This is the iron of a two-pole cage rotor, 120 W at 60 Hz.
- Stator: bore 46 mm, 34 mm long, 18 slots. The air gap should be 0.25 to 0.35 mm.
- Shaft: ground seat 19.04 mm in diameter and 34 mm long, which must drive without a key.
- Cage: aluminium, cast into the core. Its end rings cover the end faces between diameters 27 and 44.4 mm.
- Torque up to 1.3 N m at starting; about 3,300 rpm at full load.
- Torque should not pulse as rotor bars pass stator slots.
- Runs dry, inside a closed hot motor.
- Yearly need: 6,000.

The field alternates in the rotor as it slips, so the core is built of insulated sheets: 68 of 0.5 mm M400-50A make 34 mm. They are stamped and interlocked in the die, and can come from the discs left by the stator's bore.

Fourteen slots hold the cage's bars. They widen outward from 2.2 to 5.3 mm, which leaves teeth of nearly constant width, about 4.4 mm. The slots are closed by a bridge of about 0.85 mm, so that molten aluminium can't run out at the rim.

Each sheet is turned a little on the last, 20° over the whole stack. That is one stator slot (360 / 18), and it smooths the torque.

Bore and outside are ground in one holding. The outside is 45.4 mm, for a 0.3 mm air gap, and the 19 mm bore is 0.04 mm tight on the shaft.

The part in CadQuery (millimetres):

```python
"""Rotor core."""

import cadquery as cq

CORE_H = 34
BORE_R = 23
AIR_GAP = 0.3
SLOT_CORNER = 1.2
BARS, BAR_R, BAR_W, SKEW = 14, (14.8, 21.8), (2.2, 5.3), 20
ROTOR_BORE = 19


def core_slot(radii, widths):
    (inner, outer), (narrow, wide) = radii, (w / 2 for w in widths)
    return (
        cq.Sketch()
        .polygon([(inner, -narrow), (outer, -wide), (outer, wide), (inner, narrow), (inner, -narrow)])
        .vertices()
        .fillet(SLOT_CORNER)
        .reset()
    )


def rotor_bars():
    bar = cq.Workplane("XY").placeSketch(core_slot(BAR_R, BAR_W)).twistExtrude(CORE_H, SKEW)
    return [bar.rotate((0, 0, 0), (0, 0, 1), k * 360 / BARS) for k in range(BARS)]


core = cq.Workplane("XY").circle(BORE_R - AIR_GAP).circle(ROTOR_BORE / 2).extrude(CORE_H)
for bar in rotor_bars():
    core = core.cut(bar)

result = core
```
